Design the base tray of a benchtop plate store. It carries the loaded machine, 890 N, and houses the mains supply. Positions in mm from the carousel axis at bench level (x right, y back, z up):
- Deck: underside z 119, edges x -257/318, y -61/342; M4 at (-246/307, -51/300).
- Front cover: on z 119, M4 at (-246/307, -232/-75); apron's inner face y -256.5, M4 at x -117/178, z 50.
- Front corner panels, 46 wide, outer face y -258, leaning back 25° from the vertical above z 92.5: their joints with the cover, at y -238.5 above switch and inlet, must not drip.
- Feet: M6 at x -234/295, y -235/314, ground clearance 30.
- Controller at (130, -140), six M3 75 x 90 apart, and supply at (-90, -160), M3 105 x 77 apart, need air.
- Transfer bracket: M4 through the back at x 214/250, z 89; its sensor's lead passes a grommet in a 10 mm hole at x 177, z 50.
- Protective earth for inlet, supply, cover, deck and hood: five M4 press studs in the floor at x -220, y -205 to -105, 25 apart, with bare steel under their tags.
- Spills come down at (232, 249).

Wiped with 70% ethanol; 150 a year.

A shallow housing for 150 machines a year suits sheet metal: 1.5 mm DC01 steel, laser-cut, folded with one inside radius of 1.5 mm, welded to the corner panels and powder coated.

The sides stand under the deck's edges. Half the load, 445 N over 403 x 1.5 mm, presses each with 0.7 MPa. Rims 20 mm wide fold inward and take the deck and cover screws. The sheet would give M4 only two turns of thread, so the holes are 5.4 mm, for press nuts.

At the front the rims widen to 56 mm over 30 mm of depth. That puts steel under the top joints of the 46 mm corner panels, above switch and inlet. A 30 mm front lip takes the apron's screws.

The floor has three groups of nine slots, 50 x 4 mm. One lies under the controller and one in mid-floor for air; the third lies where spills come down, and drains them.

The part in FreeCAD (millimetres):

```python
"""Tray."""

import FreeCAD as App
import Part
from FreeCAD import Vector
from math import cos, radians, sin, sqrt, tan

LEFT, RIGHT, FRONT, REAR = -257, 318, -258, 342
MIDDLE = (LEFT + RIGHT) / 2
SHEET = 1.5  # thickness and inside bend radius
BEND = 2 * SHEET
RELIEF = BEND + 1
FLOOR, BASE_TOP = 30, 119
FLOOR_TOP, COVER_TOP = FLOOR + SHEET, BASE_TOP + SHEET
BEVEL, BEVEL_Z = 25, 92.5
BEVEL_Y = FRONT + (COVER_TOP - BEVEL_Z) * tan(radians(BEVEL))
COVER_Y = BEVEL_Y + BEND * tan(radians(90 - BEVEL) / 2)
CORNER_W = 46
SHELF_W, SHELF_D = 56, 30
RIM_W, LIP_H = 20, 30
RIM_X = (LEFT + 11, RIGHT - 11)
COVER_SCREWS = [(x, FRONT + y) for x in RIM_X for y in (26, 183)]
APRON_SCREWS = [(MIDDLE + x, FRONT, 50) for x in (-147.5, 147.5)]
FEET = [(x, y) for x in (LEFT + 23, RIGHT - 23) for y in (FRONT + 23, REAR - 28)]
CLINCH = {3: (4.2, 6.3, 1.5), 4: (5.4, 7.9, 2), 6: (8.7, 11, 4)}  # shank, body, height
SUPPLY_AT = (-90, -160)
SUPPLY_HOLES = (105, 77)
BOARD_AT = (130, -140)
BOARD_HOLES = [(x, y) for x in (-75, 0, 75) for y in (-45, 45)]
STANDOFFS = [(BOARD_AT[0] + x, BOARD_AT[1] + y) for x, y in BOARD_HOLES]
TRAY_EARTHS = [(-220, -205 + 25 * k) for k in range(5)]  # inlet, supply, cover, deck, hood; coats are masked under the tags
VENT, VENT_PITCH, VENTS = (50, 4), 10, 9
STATION_Z = 89
STATION_PITCH = 36
WALL_GROMMET_D = 10
DECK_FRONT = -61
DECK_SCREWS = [(x, y) for x in RIM_X for y in (DECK_FRONT + 10, REAR - 42)]
STATION = 47
SWIVEL_R = 340
SWIVEL_AT = (SWIVEL_R * cos(radians(STATION)), SWIVEL_R * sin(radians(STATION)))
CLEAR = {2: 2.4, 3: 3.4, 4: 4.5, 5: 5.5}
X = Vector(1, 0, 0)
Y = Vector(0, 1, 0)
Z = Vector(0, 0, 1)


def grid(dx, dy, at=(0, 0)):
    return [(at[0] + i * dx / 2, at[1] + j * dy / 2) for i in (-1, 1) for j in (-1, 1)]


def block(x, y, z):
    return Part.makeBox(abs(x[1] - x[0]), abs(y[1] - y[0]), abs(z[1] - z[0]), Vector(min(x), min(y), min(z)))


def drill(points, d, depth, way=Z):
    """Holes into a face that looks toward way."""
    return [Part.makeCylinder(d / 2, depth, Vector(*p), -way) for p in points]


def at_z(points, z):
    return [(x, y, z) for x, y in points]


def rounded(points, radius):
    """Edges along the points, with their right-angled corners rounded."""
    edges, start = [], points[0]
    for a, corner, b in zip(points, points[1:], points[2:]):
        u = (a - corner).normalize() * radius
        v = (b - corner).normalize() * radius
        middle = corner + (u + v) * (1 - sqrt(0.5))
        edges.append(Part.makeLine(start, corner + u))
        edges.append(Part.Arc(corner + u, middle, corner + v).toShape())
        start = corner + v
    edges.append(Part.makeLine(start, points[-1]))
    return edges


def folded(points, way, length, t=SHEET):
    """Sheet that lies left of the points, with left bends of inside radius t, extruded along way."""
    points = [Vector(*p) for p in points]
    ways = [(b - a).normalize() for a, b in zip(points, points[1:])]
    left = [p + way.cross(u + v) * (t / (1 + u.dot(v))) for p, u, v in zip(points, ways[:1] + ways, ways + ways[-1:])]
    edges = rounded(points, 2 * t)
    edges.append(Part.makeLine(points[-1], left[-1]))
    edges += rounded(left[::-1], t)
    edges.append(Part.makeLine(left[0], points[0]))
    return Part.Face(Part.Wire(edges)).extrude(way * length)


def vent(x, y):
    """Slot through the floor, long in y."""
    r = VENT[1] / 2
    h = VENT[0] / 2 - r
    a, b = Vector(x + r, y - h, FLOOR), Vector(x + r, y + h, FLOOR)
    c, d = Vector(x - r, y + h, FLOOR), Vector(x - r, y - h, FLOOR)
    wire = Part.Wire([
        Part.makeLine(a, b),
        Part.Arc(b, Vector(x, y + h + r, FLOOR), c).toShape(),
        Part.makeLine(c, d),
        Part.Arc(d, Vector(x, y - h - r, FLOOR), a).toShape(),
    ])
    return Part.Face(wire).extrude(Z * SHEET)


WALL_GROMMET = (SWIVEL_AT[0] - 55, REAR, 50)


def station_screws():
    return [(SWIVEL_AT[0] + k * STATION_PITCH / 2, REAR, STATION_Z) for k in (-1, 1)]


inner = FRONT + SHEET
section = [(LEFT + RIM_W, BASE_TOP), (LEFT, BASE_TOP), (LEFT, FLOOR), (RIGHT, FLOOR), (RIGHT, BASE_TOP), (RIGHT - RIM_W, BASE_TOP)]
tray = folded([(x, REAR, z) for x, z in section], -Y, REAR - inner)

knee, top = BEVEL_Z - SHEET * tan(radians(BEVEL / 2)), BASE_TOP - RELIEF
bevel = [(inner, knee), (inner + (top - knee) * tan(radians(BEVEL)), top), (COVER_Y + 1, top), (COVER_Y + 1, BASE_TOP), (inner, BASE_TOP), (inner, knee)]
bevel = Part.Face(Part.makePolygon([Vector(-RIGHT, y, z) for y, z in bevel])).extrude(X * (2 * RIGHT))
lip = LEFT + CORNER_W + 4, RIGHT - CORNER_W - 4
tray = tray.cut([
    bevel,
    block((LEFT, RIGHT), (REAR - RELIEF, REAR), (FLOOR, FLOOR + RELIEF)),
    block((LEFT, RIGHT), (REAR - SHEET - 0.2, REAR), (BASE_TOP - RELIEF, BASE_TOP)),
    block((lip[0] - 2, lip[1] + 2), (FRONT, inner + RELIEF), (FLOOR, FLOOR_TOP)),
])

parts = [
    folded([(lip[0], inner, FLOOR + LIP_H), (lip[0], inner, FLOOR), (lip[0], inner + 10, FLOOR)], X, lip[1] - lip[0]),
    folded([(LEFT + RELIEF, REAR - 10, FLOOR), (LEFT + RELIEF, REAR, FLOOR), (LEFT + RELIEF, REAR, BASE_TOP)], X, RIGHT - LEFT - 2 * RELIEF),
    block((LEFT + SHEET + 0.2, RIGHT - SHEET - 0.2), (REAR - SHEET, REAR), (FLOOR + RELIEF, BASE_TOP)),
]
for x, inward in ((LEFT, 1), (RIGHT, -1)):
    parts.append(block((x + inward * BEND, x + inward * SHELF_W), (COVER_Y + 1, COVER_Y + 1 + SHELF_D), (BASE_TOP - SHEET, BASE_TOP)))
tray = tray.multiFuse(parts).removeSplitter()

holes = drill(at_z(COVER_SCREWS + DECK_SCREWS, BASE_TOP), CLINCH[4][0], SHEET)
holes += drill(APRON_SCREWS, CLINCH[4][0], BEND, -Y)
holes += drill(station_screws(), CLEAR[4], SHEET, Y)
holes += drill([WALL_GROMMET], WALL_GROMMET_D, SHEET, Y)
holes += drill(at_z(FEET, FLOOR_TOP), CLINCH[6][0], SHEET)
holes += drill(at_z(grid(*SUPPLY_HOLES, SUPPLY_AT), FLOOR_TOP), CLEAR[3], SHEET)
holes += drill(at_z(STANDOFFS, FLOOR_TOP), 4.2, SHEET)
holes += drill(at_z(TRAY_EARTHS, FLOOR_TOP), 4, SHEET)
for x, y in ((MIDDLE, 30), SWIVEL_AT, (BOARD_AT[0] - 10, BOARD_AT[1] + 12)):
    holes += [vent(x + (k - (VENTS - 1) / 2) * VENT_PITCH, y) for k in range(VENTS)]
tray = tray.cut(holes).removeSplitter()

result = tray
Part.show(result)
```
